Halfway along a hollow cast robot link, a bundle of wires must be kept off the rough wall. The bundle is sleeved in braid, 4.8 mm across, runs along the middle, and is clipped about 175 mm away on either side. The link swings at up to 150°/s and stops hard.

The hollow there, in mm from its centre: a shallow arch from (−39.6, −12.3) through (0, −29) to (39.6, −12.3), then a smooth curve through (44, 5), (36.5, 21.1) and (0, 29), and back down the other side alike. As cast, it may be a few tenths out. The only ways in are round openings of 80 and 69 mm at the link's ends. Nothing can be screwed or glued in there. 500 a year.

A stiff plate of 88 × 58 mm would pass the 80 mm hole endways, but it would need play to be stood up in the hollow, and nothing could then fix it there. So the piece has to be soft. Polyurethane foam folds to go in, springs open in place and needs no fixing.

I follow the hollow's outline but make it 1 mm larger all round, about 90 × 60 mm. That squeeze holds it by friction and takes up the casting's errors. It is 6 mm thick, thin enough to fold easily.

The centre hole is 4 mm for a 4.8 mm sleeve, so the foam grips the bundle and doesn't creep along it. The collar is threaded onto the wires before they are plugged, so it needs no slit. The outline is the same right through the thickness, which makes it a single cut from sheet with a cheap steel-rule die.

The part in OpenSCAD (millimetres):

```openscad
// Upper arm foam collar. It is threaded in folded, on the bus; it springs open in the hollow, and keeps the bus off the cast wall.

$fn = 96;
eps = 0.01;

UPPER_ROW = [72, 102, 19];  // thick, wide, crown
UPPER_WALL = 7;

// foam round the bus, halfway along link 2
COLLAR_THICK = 6;
COLLAR_HOLE = 4;
COLLAR_SQUEEZE = 1;

steps = 32;  // facets to each span of an outline

// Slope at the end point i of a curve, from the cubic through its four nearest points; s steps inward.
function end_slope(p, u, i, s) =
    let (
        a = i, b = i + s, c = i + 2 * s, d = i + 3 * s,
        ab = (p[b] - p[a]) / (u[b] - u[a]),
        bc = (p[c] - p[b]) / (u[c] - u[b]),
        cd = (p[d] - p[c]) / (u[d] - u[c]),
        abc = (bc - ab) / (u[c] - u[a]),
        bcd = (cd - bc) / (u[d] - u[b]),
        abcd = (bcd - abc) / (u[d] - u[a])
    )
    ab + abc * (u[a] - u[b]) + abcd * (u[a] - u[b]) * (u[a] - u[c]);

// Forward sweep for smooth curvature: slope i = result[1] - result[0] * slope i+1.
function sweep(p, u, i) =
    i == 0 ? [0, end_slope(p, u, 0, 1)] :
    let (
        last = sweep(p, u, i - 1),
        h = u[i] - u[i - 1],
        k = u[i + 1] - u[i],
        rhs = 3 * (k * (p[i] - p[i - 1]) / h + h * (p[i + 1] - p[i]) / k),
        pivot = 2 * (h + k) - k * last[0]
    )
    [h / pivot, (rhs - k * last[1]) / pivot];

function slope(p, u, i) =
    i == len(p) - 1 ? end_slope(p, u, i, -1) :
    let (s = sweep(p, u, i)) s[1] - s[0] * slope(p, u, i + 1);

// Cubic spline through the points p at the parameters u.
function spline(p, u) =
    let (n = len(p) - 1, m = [for (i = [0:n]) slope(p, u, i)])
    [
        for (i = [0:n - 1], j = [0:steps - 1])
            let (t = j / steps, h = u[i + 1] - u[i])
            p[i] * (1 + 2 * t) * pow(1 - t, 2)
                + m[i] * h * t * pow(1 - t, 2)
                + p[i + 1] * t * t * (3 - 2 * t)
                + m[i + 1] * h * t * t * (t - 1),
        p[n]
    ];

// A link's outline: a crowned back between two creases, and full flanks that close round the inner side.
module section(thick, wide, crown, wall = 0) {
    t = thick / 2 - wall;
    w = wide / 2 - wall;
    crease = crown - t - wall / 3;
    side = [
        [0.9 * w, crease],
        [w, crease + 0.42 * (t - crease)],
        [0.83 * w, t - 0.19 * (t - crease)]
    ];
    flanks = spline(
        concat(side, [[0, t]], [for (i = [2:-1:0]) [-side[i][0], side[i][1]]]),
        [0, 1, 2, 3.7, 5.4, 6.4, 7.4]
    );

    rise = crease + t;
    r = (pow(0.9 * w, 2) + pow(rise, 2)) / (2 * rise);
    half = atan2(0.9 * w, r - rise);
    back = [
        for (i = [1:2 * steps - 1])
            let (a = half * (i / steps - 1))
            [r * sin(a), r - t - r * cos(a)]
    ];

    polygon(concat(flanks, back));
}

difference() {
    linear_extrude(height = COLLAR_THICK)
        section(UPPER_ROW[0], UPPER_ROW[1], UPPER_ROW[2], UPPER_WALL - COLLAR_SQUEEZE);
    translate([0, 0, -eps])
        cylinder(h = COLLAR_THICK + 2 * eps, r = COLLAR_HOLE / 2);
}
```
